- Small front wheel of a wind-up desk toy. Its fixed angle makes the toy run in a circle, but it must skid sideways when the toy turns off a wall.
- Runs on a fixed steel pin, 1.5 mm across and 10 mm long, with its centre 5 mm above the desk.
- Lugs on either side of the wheel hold the pin and stand 3.4 mm apart.
- The floor slot round it is 4.4 mm wide and 11 mm long.
- Carries under 0.1 N in normal running; a hand may lean on the toy with 50 N.
- Dry, indoors, dust and crumbs. 50,000 a year.

The pin's height fixes the diameter at 10 mm. A hard acetal tread skids when pushed sideways and needs no oil on the steel pin. The edges are rounded to 0.8 mm, so the wheel slides over small marks on the desk.

It is 3 mm wide, which leaves 0.2 mm to each lug, and the hub runs the full width. The lugs then guide the wheel, and no washers are needed. The hub is 3.6 mm across with a bore of 1.7, so there is 0.2 mm of play on the pin for dust and moulding scatter.

Both sides are cored out to a web of 1.2 mm under a rim of 1.7 mm. That keeps thick plastic out of the middle, which would shrink and pull the tread out of round.

CAD program (OpenSCAD, mm):

```openscad
// Steering wheel.

$fn = 96;

DRAFT = 0.6;
SLOT_DRAFT = 3;
WEB_T = 1.2;
HUB_D = 3.6;
STEER_D = 10;
STEER_W = 3;
STEER_RIM_T = 1.7;
STEER_EDGE_R = 0.8;
STEER_PLAY = 0.2;
PIN_D = 1.5;

eps = 0.01;

module both_sides() {
    children();
    mirror([0, 0, 1]) children();
}

module blank() {
    rotate_extrude()
        intersection() {
            offset(r = STEER_EDGE_R) offset(delta = -STEER_EDGE_R)
                square([STEER_D, STEER_W], center = true);
            translate([0, -STEER_W / 2])
                square([STEER_D / 2, STEER_W]);
        }
}

module core() {
    depth = (STEER_W - WEB_T) / 2;
    r = STEER_D / 2 - STEER_RIM_T;
    translate([0, 0, WEB_T / 2])
        cylinder(h = depth + eps,
                 r1 = r - depth * tan(SLOT_DRAFT),
                 r2 = r + eps * tan(SLOT_DRAFT));
}

module hub() {
    cylinder(h = STEER_W / 2,
             r1 = HUB_D / 2,
             r2 = HUB_D / 2 - STEER_W / 2 * tan(DRAFT));
}

difference() {
    union() {
        difference() {
            blank();
            both_sides() core();  // cored out on both sides
        }
        both_sides() hub();
    }
    cylinder(h = STEER_W + 2 * eps, d = PIN_D + STEER_PLAY, center = true);
}
```
